Three joints in each robot turn about a fixed hollow post: 60 a year. Please design the post. z starts at the face it stands on.

It is held there by four M3 screws on a 30 circle, inside a ring of stops with a bore of 39.5. A housing turns round it ±60 degrees on two bearings, 17 x 26 x 5, at z 9 to 14 and 26 to 31; the housing starts at z 7, where its bore is 26.3, and narrows to 23 between the bearings. A gear with a hexagonal bore, 14.5 across flats, sits at z 31 to 42 and passes 3 N m, 8 at the peak, into the post. Gear and bearings must be kept on from the free end, with end play taken up by shims; there the housing bridges the gear on one side, from z 43 to 49, with a bore of 20, and is open for about 220 degrees on the other.

Through the middle pass two leads of 3.6 side by side, or in the head one of 3.6 and two of 2.6, whose plugs measure 6.8 x 3.2. The worst bending is 5.5 N m, from a level arm with its load.

The leads ask for a bore of about 8, and I give them 10. Round that, 17 mm seats leave 3.5 of wall. Bending gives 5.5 N m / 425 mm³ = 13 MPa there, so aluminium is enough; 7075-T6 keeps the thin end sections strong and the arm light.

The shaft is turned in one chucking, which keeps both bearing seats in line. A flange of 38 x 4 fits inside the stops and takes the four screws. A shoulder of 19.5 ends at z 9 and carries the first bearing's inner ring.

Above the second bearing a hexagon, 14.4 across flats, is milled for the gear. It has no key slot to weaken a wall of 2.2, and at 8 N m the twist there is about 18 MPa. A circlip groove at z 42.5 holds gear and bearings on, with 0.5 left for shims. The ring's ears need 21.4 as it goes on and still reach 20.4 in the groove, more than the bridge's bore of 20. So it is fitted with the joint in mid-range and its ears toward the middle of the open side, where they stay clear through ±60 degrees. The shaft ends at 45.5. The leads twist against both mouths of its bore, where a sharp edge would cut into them, so each mouth is rounded by 0.5.

CAD program (OpenSCAD, mm):

```openscad
// Twist shaft.

$fn = 96;
eps = 0.01;

CLEAR_3 = 3.4;
CLIP_14 = [13.4, 1, 17.6];  // DIN 471: groove, thickness, outside without the ears
SHIM = 0.5;
HEX_PLAY = 0.1;
TWIST_HEX = 14.5;
TWIST_BOLTS = 30;
TWIST_FLANGE = [38, 4];
TWIST_MOUTH = 0.5;  // radius on both mouths of the bore, where the leads twist
TWIST_Z = [7, 31];
TWIST_TEETH = [32, 42];
TWIST_BORE = 10;
TWIST_TOP = 45.5;
TWIST_OUTSIDE = [
    [TWIST_FLANGE[0], 0], [TWIST_FLANGE[0], TWIST_FLANGE[1]],
    [19.5, TWIST_FLANGE[1]], [19.5, 9],
    [17, 9], [17, 30.6],
    [16.4, 30.9], [16.4, 41.5],
    [14, 41.5], [14, 45.2],
    [13.4, TWIST_TOP]
];
TWIST_CLIP_Z = TWIST_TEETH[1] + SHIM;

function arc(centre, r, start, end, steps = 24) =
    [for (k = [0 : steps]) let (a = start + (end - start) * k / steps)
        centre + r * [cos(a), sin(a)]];

// A body turned about z, with a bore rounded at both mouths.
module turned(outside, bore, top, mouth) {
    x = bore / 2 + mouth;
    rotate_extrude()
        polygon(concat(
            [for (p = outside) [p[0] / 2, p[1]]],
            arc([x, top - mouth], mouth, 90, 180),
            arc([x, mouth], mouth, 180, 270)
        ));
}

module hex_seat(flats, z0, z1) {
    translate([0, 0, z0])
        linear_extrude(z1 - z0)
            difference() {
                circle(flats);
                rotate(30) circle((flats - HEX_PLAY) / sqrt(3), $fn = 6);
            }
}

module clip_groove(clip, z) {
    groove = clip[0];
    t = clip[1];
    outside = clip[2];
    rotate_extrude()
        translate([groove / 2, z])
            square([(outside - groove) / 2, t + 0.1]);
}

module twist_shaft() {
    difference() {
        turned(TWIST_OUTSIDE, TWIST_BORE, TWIST_TOP, TWIST_MOUTH);
        hex_seat(TWIST_HEX, TWIST_Z[1], TWIST_CLIP_Z);
        clip_groove(CLIP_14, TWIST_CLIP_Z);
        for (a = [45 : 90 : 315])
            rotate(a)
                translate([TWIST_BOLTS / 2, 0, -eps])
                    cylinder(d = CLEAR_3, h = TWIST_FLANGE[1] + 2 * eps);
    }
}

twist_shaft();
```
